This part closes the underside of a drone's hollow arm and carries a folding landing leg. Datum: the rotor axis at the arm's underside, x outward, z up. The arm's side walls leave 10.2 mm between them from x −13.6 to its root at x −60. Its round end, 20.4 mm across and 18.4 mm inside, stops at z 4.2. Tapping screws of 1.4 × 4 mm go up into bosses at x −11, y ±6.8 (face at z 4.2) and at x −50, y 0 (face at z 8.9). The motor, 7 mm across and 16 long, lies at z 5 from x −9.4 inward and must be pressed up into the arm. A foam pad, 8 mm square and 1 mm thick, is glued under it at x −16.2; squeezed to 0.7 mm on the cover's floor, it keeps the motor from turning. The leg turns on a knurled 1.5 mm pin along y at x 2.6, z −2.2; its cheeks run at y ±3.9, each with an inward ridge that must click with the leg down and folded 92° inward, at about 50 mN·m. A guard's tongues, 1.2 mm thick, slide in lengthwise under z 4.15, outside y ±8.3. 400,000 a year.

The cover is part lid, part clamp and part leg hinge. I mould it in PP with 0.8 mm walls, which is light and gives when the leg is knocked.

A shallow cup closes the arm's round end. From it a floor 10 mm wide runs between the side walls with 0.1 mm of play a side and turns up at the root. Two cross ribs, at x −11.2 and −21.2, are hollowed to the motor and overlap it by 0.04 mm, so the screws nip it. A hollow post reaches up to the inner screw's boss, because a screw 4 mm long can't span from the floor.

Two lugs hang below, each from y 1.9 to 3.8. Their 1.44 mm holes grip the pin's knurl. In each outer face two V-grooves, 92° apart, catch the leg's ridges.

The cup's rim is cut down to z 2.9 on both flanks for the guard's tongues, with a sloping lead-in at the outer end. Small tabs inside the rim centre the cover in the arm.

CAD program (build123d, mm):

```python
"""Front arm cover."""

import math
from build123d import *

WALL = 0.8
ARM_WALL = 0.9
DRAFT, FINE_DRAFT, SHUT_DRAFT = 1, 0.6, 3  # the two screw ears; other walls, ribs and posts; the tongues' slots, where steel shuts on steel
CLEAR = 1.6
HEAD_ROOM = 3
SCREW_FLOOR = 1  # plastic under a screw's head
ARM_W = 12
RAMP_X = (-60.5, -56)
RAMP_R = 2.5
DRUM_Z = (5.6, 12)
POD_R = 10.2
POD_SEAM, COVER_STEP_X, COVER_STEP_LEAN, COVER_PLAY = 4.2, -13.6, 0.4, 0.1  # the seam between the pod and its cover
EAR_X = -11
EAR_Y = 6.8
EAR_D = 4.5
ROOT_SCREW_X, ROOT_SCREW_SEAT = -50, 7.9
SADDLE_X = (-11.2, -21.2)  # the ribs that carry the motor
MOTOR_NIP = 0.04
CLICK_RAMP = 50
MOTOR_D = 7
MOTOR_L = 16
MOTOR_X, MOTOR_Z = -9.4, 5  # its front face and axis
GRIP = 0.06
TONGUE_Z = (2.95, 4.15)
TONGUE_Y = 8.3
TONGUE_PLAY = 0.05
LEG_X = 2.6
LEG_DROP = 2.2
LEG_PIN = (1.5, 12)
LEG_STOWED = 92
LEG_LUG = (3.2, 1.9, 3.8)
LEG_CLICK = 0.55
LEG_RIDGE_R = 0.25


def slope(degrees):
    return math.tan(math.radians(degrees))


def plan(points, z=0, inset=0, on=Plane.XY):
    """A face through (x, y) or (x, y, corner radius), z above the plane, moved in by inset."""
    spots = [Vector(p[0], p[1], z) for p in points]
    hand = math.copysign(1, sum(a.cross(b).Z for a, b in zip(spots, spots[1:] + spots[:1])))
    corners = []
    for k, spot in enumerate(spots):
        come, go = (spot - spots[k - 1]).normalized(), (spots[(k + 1) % len(spots)] - spot).normalized()
        turn = math.atan2(come.cross(go).Z, come.dot(go))
        left = Vector(0, 0, 1).cross(come + go).normalized()
        spot = spot + left * (hand * inset / math.cos(turn / 2))
        if len(points[k]) < 3 or not points[k][2]:
            corners.append([spot])
            continue
        r = max(points[k][2] - inset * hand * math.copysign(1, turn), 0.2)
        run = r * math.tan(abs(turn) / 2)
        corners.append([spot - come * run, spot + left * math.copysign(r / math.cos(turn / 2) - r, turn), spot + go * run])
    edges = []
    for corner, following in zip(corners, corners[1:] + corners[:1]):
        if len(corner) == 3:
            edges.append(Edge.make_three_point_arc(*corner))
        edges.append(Edge.make_line(corner[-1], following[0]))
    return on.location * Face(Wire(edges))


def rectangle(x0, x1, y0, y1, r=0):
    return [(x0, y0, r), (x1, y0, r), (x1, y1, r), (x0, y1, r)]


def through(*faces, ruled=True):
    return Solid.make_loft([face.outer_wire() for face in faces], ruled)


def block(points, z0, z1, draft=FINE_DRAFT, inset=0, on=Plane.XY):
    """The outline at z0, drawn out to z1 and narrowing by the draft."""
    return through(plan(points, z0, inset, on), plan(points, z1, inset + abs(z1 - z0) * slope(draft), on))


def post(at, d, z0, z1, draft=FINE_DRAFT, on=Plane.XY):
    """A boss or a core pin, d across at z0 and narrowing toward z1."""
    base = Plane(on.from_local_coords((at[0], at[1], z0)), x_dir=on.x_dir, z_dir=on.z_dir * math.copysign(1, z1 - z0))
    high = abs(z1 - z0)
    return Solid.make_cone(d / 2, d / 2 - high * slope(draft), high, base) if draft else Solid.make_cylinder(d / 2, high, base)


def turned(profile, at=(0, 0), on=Plane.XY):
    """A profile of (r, z) or (r, z, corner radius) revolved about z."""
    return on.location * Pos(*at) * Solid.revolve(plan(profile, on=Plane.XZ), 360, Axis.Z)


def across_y(profile, half=30):
    """A profile of (x, z) drawn out along y."""
    return block(profile, -half, half, 0, on=Plane.XZ)


def vee(tip, way, r, base):
    """A detent's ridge on the x axis: its round crest lies at x = tip and points toward way, its flanks end at x = base."""
    apex = tip + way * r * (1 / math.cos(math.radians(CLICK_RAMP)) - 1)
    half = abs(apex - base) / slope(CLICK_RAMP)
    return [(base, -half), (apex, 0, r), (base, half)]


def pair(*shapes, about=Plane.YZ):
    return [*shapes, *(shape.mirror(about) for shape in shapes)]


EARS = [(EAR_X, side * EAR_Y) for side in (1, -1)]
COVER_TOP = (RAMP_X[0] + 1, DRUM_Z[0] - 1.3)  # where the cover's floor ends at the root


def under_arm_seam():
    """All that lies below an arm's lower edge."""
    return across_y([(-120, -30), (-120, DRUM_Z[0]), (RAMP_X[0], DRUM_Z[0], RAMP_R), (RAMP_X[1], 0), (COVER_STEP_X - COVER_STEP_LEAN, 0), (COVER_STEP_X, POD_SEAM), (50, POD_SEAM), (50, -30)], 50)


def motor_seat(play=0):
    """The motor's cylinder, its radius grown by play; it hollows the ribs that press the motor up into the arm."""
    return post((0, MOTOR_Z), MOTOR_D + 2 * play, MOTOR_X - MOTOR_L - 0.1, MOTOR_X + 0.1, 0, Plane.YZ)


def lug_cuts():
    """In the lug on +y: the pin's hole, and the grooves for the leg's ridge, down and folded."""
    r, inner, outer = LEG_LUG
    bore = turned([(0, 0.5 - inner), ((LEG_PIN[0] - GRIP) / 2, 0.5 - inner), ((LEG_PIN[0] - GRIP) / 2, -outer - 0.6), (0, -outer - 0.6)], on=Plane.XZ)
    groove = Rot(0, 0, -90) * block(vee(LEG_CLICK + 0.07 - outer, 1, LEG_RIDGE_R, -outer - 0.6), 0, -r - 0.4, 0)
    with BuildPart() as cuts:
        add([bore, groove, Rot(0, LEG_STOWED, 0) * groove])
    return Pos(LEG_X, 0, -LEG_DROP) * cuts.solid()


def tongue_slots():
    """The cover's rim is cut down on both flanks, with a lead-in at the outer end."""
    floor, y = TONGUE_Z[0] - TONGUE_PLAY, TONGUE_Y - 0.15
    profile = [(-7.5, floor), (4.6, floor), (7.5, floor - 1), (7.7, POD_SEAM + 0.5), (-7.7, POD_SEAM + 0.5)]
    with BuildPart() as slot:
        add(block(profile, -y + 1, -POD_R - 1, 0, on=Plane.XZ))
        add(block(rectangle(-9, 9, y, POD_R + 0.3), floor - 1.1, POD_SEAM + 0.6, -SHUT_DRAFT), mode=Mode.INTERSECT)
    return pair(slot.solid(), about=Plane.XZ)


with_leg = True

half, lean = ARM_W / 2 - ARM_WALL - COVER_PLAY, POD_SEAM * slope(FINE_DRAFT)
neck = rectangle(COVER_STEP_X - 1, -5, lean - ARM_W / 2, ARM_W / 2 - lean)
with BuildPart() as cover:
    add([post((0, 0), 2 * (POD_R - lean), POD_SEAM, 0), block(neck, POD_SEAM, 0)])
    add(Pos(COVER_PLAY, 0, 0) * under_arm_seam(), mode=Mode.INTERSECT)
    add([post(at, EAR_D, POD_SEAM, 0, DRAFT) for at in EARS])
    add([post((0, 0), 2 * (POD_R - lean - WALL), POD_SEAM + 0.1, WALL), block(rectangle(COVER_STEP_X - 2, -5, -half + 0.7, half - 0.7), POD_SEAM + 0.1, WALL)], mode=Mode.SUBTRACT)
    # The floor lies between the arm's walls and turns up at the root
    add(across_y([(COVER_STEP_X + 1, 0), (RAMP_X[1], 0), COVER_TOP, (COVER_TOP[0], COVER_TOP[1] + 0.7), (COVER_TOP[0] + 0.5, COVER_TOP[1] + 0.7), (RAMP_X[1] + 0.4, WALL), (COVER_STEP_X + 1, WALL)], half))
    add([block(rectangle(x - WALL / 2, x + WALL / 2, -wide, wide), MOTOR_Z - 1.2, WALL / 2, -FINE_DRAFT) for x, wide in zip(SADDLE_X, (half - 0.5, 4.1))])
    add(motor_seat(-MOTOR_NIP), mode=Mode.SUBTRACT)
    add([Rot(0, 0, turn) * block(rectangle(POD_R - ARM_WALL - 0.9, POD_R - ARM_WALL - 0.12, -1.2, 1.2), WALL / 2, POD_SEAM + 1) for turn in (0, 135, 225)])  # locate it in the pod
    add([Rot(0, 0, turn) * block(rectangle(POD_R - ARM_WALL - 0.5, POD_R - WALL / 2, -1.1, 1.1), WALL / 2, POD_SEAM) for turn in (0, 135, 225)])
    add(tongue_slots(), mode=Mode.SUBTRACT)
    add(post((ROOT_SCREW_X, 0), HEAD_ROOM + 1.5, ROOT_SCREW_SEAT + SCREW_FLOOR, WALL / 2, -FINE_DRAFT))
    for at, seat in [((ROOT_SCREW_X, 0), ROOT_SCREW_SEAT), *((at, POD_SEAM - SCREW_FLOOR) for at in EARS)]:
        add([post(at, HEAD_ROOM, seat, -0.1, -FINE_DRAFT), post(at, CLEAR, seat - 0.1, seat + SCREW_FLOOR + 0.1, 0)], mode=Mode.SUBTRACT)
    if with_leg:
        r, inner, outer = LEG_LUG
        with BuildPart(mode=Mode.PRIVATE) as lug:
            add(block(rectangle(LEG_X - r - 0.1, LEG_X + r + 0.1, inner, outer), 0.1, -LEG_DROP - r - 0.1))
            add(across_y([(LEG_X - r - 0.08, 0.2), (LEG_X - r, -LEG_DROP - r, r - 0.1), (LEG_X + r, -LEG_DROP - r, r - 0.1), (LEG_X + r + 0.08, 0.2)]), mode=Mode.INTERSECT)
        add(pair(lug.solid(), about=Plane.XZ))
        add(pair(lug_cuts(), about=Plane.XZ), mode=Mode.SUBTRACT)

result = cover.part
```
